Under each pair of cabinet doors runs a crossbar in which the doors' stays slide and stop. 600 a year. Datum: the middle of its top face.

- Lies on a flat front panel and ends flush with the doors' faces, 30 mm in front of it. The doors start 6.2 mm above.
- Fits between two solid blocks, 30 x 30 mm with 3 mm corner radii, whose inner ends are 760 mm apart.
- Each stay has a slider: an 8 mm pin with a foot 12 mm in diameter and 1.5 mm thick, which begins 2.4 mm below the top face. A 14 mm collar rests on top.
- To each side a slider travels from 51 mm (door shut) to 288.5 mm (door open 105 degrees) and must stop there.
- At the stop the stay pulls with 480 N, outward and 37 degrees toward the front.
- Sliders go in and come out from above.
- The lower bar also joins two castor pads, from 353 mm out.

The slider's foot needs a hollow with a thin wall over it, and the blocks at the ends are 30 mm square. A square tube of 304, 30 x 30 x 2 mm with 3 mm corners, gives both and is sawn to 760 mm. The 2 mm wall leaves the foot 0.4 mm of play.

Two slots 8.4 mm wide are milled in the top wall. The 8 mm pin runs freely in them, while the 12 mm foot still overlaps by 1.8 mm on each side and cannot pull out. Each slot's outer end lies at 292.5 mm, where the pin meets it with the door at 105 degrees. Of the 480 N, 480 x cos 37° = 383 N push on that end: 383 / (8 x 2) = 24 MPa.

The inner end of each slot opens into a 13 mm keyhole, which lets the foot in. Its centre is 35 mm from the middle, 16 mm beyond the shut position, so a slider never reaches it while its stay is fixed to the door.

CAD program (CadQuery, mm):

```python
"""Rail. The stays of the two doors above it run in slots, which they enter by keyholes beyond their travel.

The origin is the tube's centre, 15 mm below the middle of its top face; z points up.
"""

from math import cos, radians, sin, sqrt
import cadquery as cq

W = 900
RAIL, RAIL_WALL, RAIL_R, BLOCK_L = 30, 2, 3, 70  # a tube between solid ends
RAIL_L = W - 2 * BLOCK_L
PIVOT_X = 441
SWING = 105
STAY_ARM = 150
STAY_L = 240
STAY_W = 16
STAY_PIN = 8
STAY_SLOT = 8.4
KEYHOLE = 13
STAY_SHUT = PIVOT_X - STAY_ARM - STAY_L
STAY_OPEN = PIVOT_X - STAY_ARM * cos(radians(SWING)) - sqrt(STAY_L ** 2 - (STAY_ARM * sin(radians(SWING))) ** 2)
SLOT_ENDS = (STAY_SHUT - STAY_W, STAY_OPEN - (STAY_SLOT - STAY_PIN) / 2)

bore = (
    cq.Workplane("XY")
    .box(RAIL_L, RAIL - 2 * RAIL_WALL, RAIL - 2 * RAIL_WALL)
    .edges("|X")
    .fillet(RAIL_R - RAIL_WALL)
)

stay_slots = (
    cq.Workplane("XY")
    .rarray(sum(SLOT_ENDS), 1, 2, 1)
    .slot2D(SLOT_ENDS[1] - SLOT_ENDS[0] + STAY_SLOT, STAY_SLOT)
    .extrude(RAIL)
)

keyholes = (
    cq.Workplane("XY")
    .rarray(2 * SLOT_ENDS[0], 1, 2, 1)
    .circle(KEYHOLE / 2)
    .extrude(RAIL)
)

result = (
    cq.Workplane("XY")
    .box(RAIL_L, RAIL, RAIL)
    .edges("|X")
    .fillet(RAIL_R)
    .cut(bore)
    .cut(stay_slots)
    .cut(keyholes)
)
```
